Stones push the belt of a tracked robot inward between its lower rollers. Design the support that takes this push, up to 120 N at any point when the whole robot stands on one edge. It mounts on the inner face of the outer side plate, whose 2.9 mm holes lie at (-10, -47), (10, -47) and (22, -35) mm from the plate's centre; the last screw also holds an outside cover. The tooth tips pass at y = -52.8 mm under the centre and drop 3 degrees toward -x. The belt is 32 mm wide, 2 mm from the plate, and slides in grit. An opening above y = -28.5 mm must stay clear. Yearly number: 24.

The belt rubs here whenever the robot drives over a stone, so the piece is acetal. I mill it as one flat profile 34 mm thick, to reach the belt's far edge. A shoe of 15 mm would back only 13 mm of the belt's 32, not even its middle, and a stone under the other 19 mm would fold the belt in past it. Its lower face is 49 mm long, parallel to the belt and 0.3 mm inside the tooth tips, with rounded ends.

The bar is about 11 mm deep. Its end, 12 mm beyond the left screw, sees 120 x 12 = 1,440 N mm, which is about 2 MPa. Its longest overhang is the 34 mm from the plate: 120 x 34 = 4,080 N mm, which is about 8 MPa even if only the 24 mm of bar around that screw carry it. Both are little for acetal.

At the right, an ear rises to the third screw and stops at y = -31 mm, below the opening. It also steadies the shoe: the belt pushes up to 34 mm from the plate, and the ear's heel is 16 mm above the two lower screws, against 5 mm for the bar alone. Even on those 5 mm the shoe pulls the two screws with 120 x 34 / 5 = 816 N, or 408 N each. Over 8 mm of thread that is about 13 MPa of shear, which acetal bears. A 5 mm radius joins ear and bar. The holes are tapped M2.5, 10 mm deep from each face, so that the same shoe fits the tracks on both sides of the robot.

The part in CadQuery (millimetres):

```python
"""Low shoe."""

import math
import cadquery as cq

FIXED = (43, 44)  # x, z of the rollers at the drive end
SLID = (41.2, 39.6)  # x, z of the rollers in the tension slots
ROLLER = 22  # diameter, which brings the belt to a stock length
LOW_SHOE_SCREWS = [(-10, -47), (10, -47), (22, -35)]
SHOE_W, SHOE_EDGE, SHOE_GAP = 34, 4, 0.3  # SHOE_W: from the outer plate to the belt's far edge
SHOE_THREAD = 10
PITCH = {2.5: 0.45}


def tapped(body, points, z, way, d, depth):
    """Blind threads, drilled three pitches deeper."""
    mouths = cq.Workplane("XY", origin=(0, 0, z)).pushPoints(points)
    thread = mouths.circle(d / 2).extrude(way * depth)
    drill = mouths.circle((d - PITCH[d]) / 2).extrude(way * (depth + 3 * PITCH[d]))
    return body.cut(thread).cut(drill)


def shoe_face(x):
    """Height of a shoe's face at x: just inside the teeth of the belt's long run."""
    (fx, fz), (sx, sz) = FIXED, SLID
    slope = (sz - fz) / (sx + fx)
    return sz + slope * (x - sx) + (ROLLER / 2 - SHOE_GAP) * math.hypot(1, slope)


def make_low_shoe():
    """Carries the unit's weight between the lower rollers"""
    (x0, y0), _, (x1, y1) = LOW_SHOE_SCREWS
    start, end = x0 - 3 * SHOE_EDGE, x1 + SHOE_EDGE + 1
    inner = (x1 - 2 * SHOE_EDGE, y0 + SHOE_EDGE + 1)
    shoe = (
        cq.Workplane("XY")
        .polyline([
            (start, -shoe_face(start)),
            (end, -shoe_face(end)),
            (end, y1 + SHOE_EDGE),
            (x1 - SHOE_EDGE, y1 + SHOE_EDGE),
            inner,
            (start, y0 + SHOE_EDGE + 1),
        ])
        .close()
        .extrude(SHOE_W)
    )
    shoe = shoe.edges("|Z").filter(lambda e: abs(e.Center().x - inner[0]) > 1).fillet(3)
    shoe = shoe.edges(cq.selectors.NearestToPointSelector((*inner, SHOE_W / 2))).fillet(5)
    for z, way in ((0, 1), (SHOE_W, -1)):  # either face may lie on the plate
        shoe = tapped(shoe, LOW_SHOE_SCREWS, z, way, 2.5, SHOE_THREAD)
    return shoe


result = make_low_shoe()
```
